The plant's suction line bolts to the compressor's strainer here. Design the flange that closes this end of the strainer body, a pipe of 324 mm outside and 311 mm inside. Measure from the pipe's end.

- Plant side: 6 in flange, eight M20 on a 241.3 mm circle, raised face 216 mm, pipe bore 154 mm
- Strainer basket, 240 mm outside: ends 7 mm inside the pipe, with a tab 8 mm wide and 8 mm long against turning
- Check plate, 168 mm: closes against the flange at the same depth
- Left rim, 20 mm out: G1/4 valve that returns oil to the compressor's side of the check plate, outside the basket
- Right rim, 20 mm out: G1/4 thermometer with a 78 mm stem of 6 mm, kept out of the gas

Ammonia at up to 20.7 bar loads each bolt with 9.5 kN (2.07 MPa × 36,600 mm² / 8). Sixty a year.

The bolt circle lies inside the strainer pipe, so through-holes would open into the gas and nuts could not be reached. The M20 holes are therefore blind, with 26 mm of thread, and the flange is 40 mm thick to hold them.

It is turned from a forged P355 ring, which suits a round pressure part that is welded to pipe. The rim is 334 mm across, 5 mm beyond the pipe all round, for the weld. A 12 mm spigot centres it in the pipe.

A recess in the spigot, 240.5 mm wide and 5 mm deep, locates the basket, and a 10 mm hole takes its tab. The recess floor is also the check plate's seat: round the 154 mm bore, the plate overlaps it by 7 mm.

The oil port turns inward through a 6 mm hole outside the basket, behind the check plate, so oil cannot run back to the plant. The thermometer's hole is blind and ends 9 mm from the bore. Both ports pass between bolts.

The part in OpenSCAD (millimetres):

```openscad
// Suction flange.

$fn = 96;
eps = 0.01;

X = [1, 0, 0];
Y = [0, 1, 0];

// pipes: outside diameter, wall
DN150 = [168, 7];
DN300 = [324, 6.5];

// threads: diameter, pitch
M20 = [20, 2.5];
G14 = [13.16, 1.337];
G14_GRIP = 12;

WELD_GAP = 0.4;
SPOT_FACE = 1.5;
EDGE_BREAK = 0.5;  // on turned rims; other cut edges and the mouths of holes are dressed by hand before painting, and drawn square
STRAINER_FLANGE_D = 334;
STRAINER_FLANGE_T = 40;
SUCTION_CIRCLE_R = 120.65;
RAISED_FACE_D = 216;
RIM_FILLET = 3;
BASKET_D = 240;
BASKET_T = 2;
BASKET_SEAT = 5;
BASKET_TAB = 8;
FLANGE_SPIGOT = 12;

bleed = [-(STRAINER_FLANGE_D / 2 - 1), STRAINER_FLANGE_T / 2, 0];
well = [STRAINER_FLANGE_D / 2 - 1, STRAINER_FLANGE_T / 2, 0];

function bore_of(size) = size[0] - 2 * size[1];

function polar(r, angle) = [r * cos(angle), r * sin(angle)];

// A bolt circle; it straddles the centre lines.
function ring(r, count) = [for (k = [0 : count - 1]) polar(r, (180 + 360 * k) / count)];

function on_y(points, y) = [for (p = points) [p[0], y, p[1]]];

module holes(d, points, way, depth) {
    for (p = points)
        translate(p)
            rotate([0, acos(way[2]), atan2(way[1], way[0])])
                translate([0, 0, -eps])
                    cylinder(d = d, h = depth + eps);
}

// Tapped to their depth, and drilled deeper at the core size.
module threaded(thread, places, way, depth) {
    core = round((thread[0] - thread[1]) * 10) / 10;
    holes(thread[0], places, way, depth);
    holes(core, places, way, depth + ceil(2 * thread[1]));
}

// A tapped port with the drilling behind it.
module ported(thread, grip, mouths, way, d, depth) {
    threaded(thread, mouths, way, grip + 3);
    holes(d, mouths, way, depth);
}

// Flat seats for the fittings, cut into the turned rim.
module spot_faces(d, seats, way, over = SPOT_FACE) {
    holes(d, [for (p = seats) p - way * over], way, over);
}

// The check plate and the basket seat in the recess of its spigot.
module suction_flange_profile() {
    t = STRAINER_FLANGE_T;
    r = bore_of(DN150) / 2;
    rim = STRAINER_FLANGE_D / 2;
    seat = BASKET_D / 2 + 0.25;
    spigot = (bore_of(DN300) - WELD_GAP) / 2;
    polygon(concat(
        [
            [r, BASKET_SEAT - FLANGE_SPIGOT],
            [seat, BASKET_SEAT - FLANGE_SPIGOT],
            [seat, -FLANGE_SPIGOT],
            [spigot, -FLANGE_SPIGOT],
            [spigot, 0],
            [rim - EDGE_BREAK, 0],
            [rim, EDGE_BREAK]
        ],
        [for (a = [0 : 5 : 90]) [rim - RIM_FILLET, t - 2 - RIM_FILLET] + polar(RIM_FILLET, a)],
        [
            [RAISED_FACE_D / 2, t - 2],
            [RAISED_FACE_D / 2, t - EDGE_BREAK],
            [RAISED_FACE_D / 2 - EDGE_BREAK, t],
            [r + 1, t],
            [r, t - 1]
        ]
    ));
}

// The bleed comes in behind the check plate; the thermometer's well is blind.
module suction_flange_holes() {
    t = STRAINER_FLANGE_T;
    threaded(M20, on_y(ring(SUCTION_CIRCLE_R, 8), t - 2), -Y, 26);
    spot_faces(26, [bleed], X);
    spot_faces(26, [well], -X);
    ported(G14, G14_GRIP, [bleed], X, 8, 30);
    ported(G14, G14_GRIP, [well], -X, 6.5, 80);
    holes(6, [[bleed[0] + 25, -FLANGE_SPIGOT, 0]], Y, FLANGE_SPIGOT + t / 2);
    holes(10, [[(BASKET_D - BASKET_T) / 2, -FLANGE_SPIGOT, 0]], Y, BASKET_SEAT + BASKET_TAB + 1);  // for the basket's tab
}

difference() {
    rotate([-90, 0, 0])
        rotate_extrude($fn = 360)
            suction_flange_profile();
    suction_flange_holes();
}
```
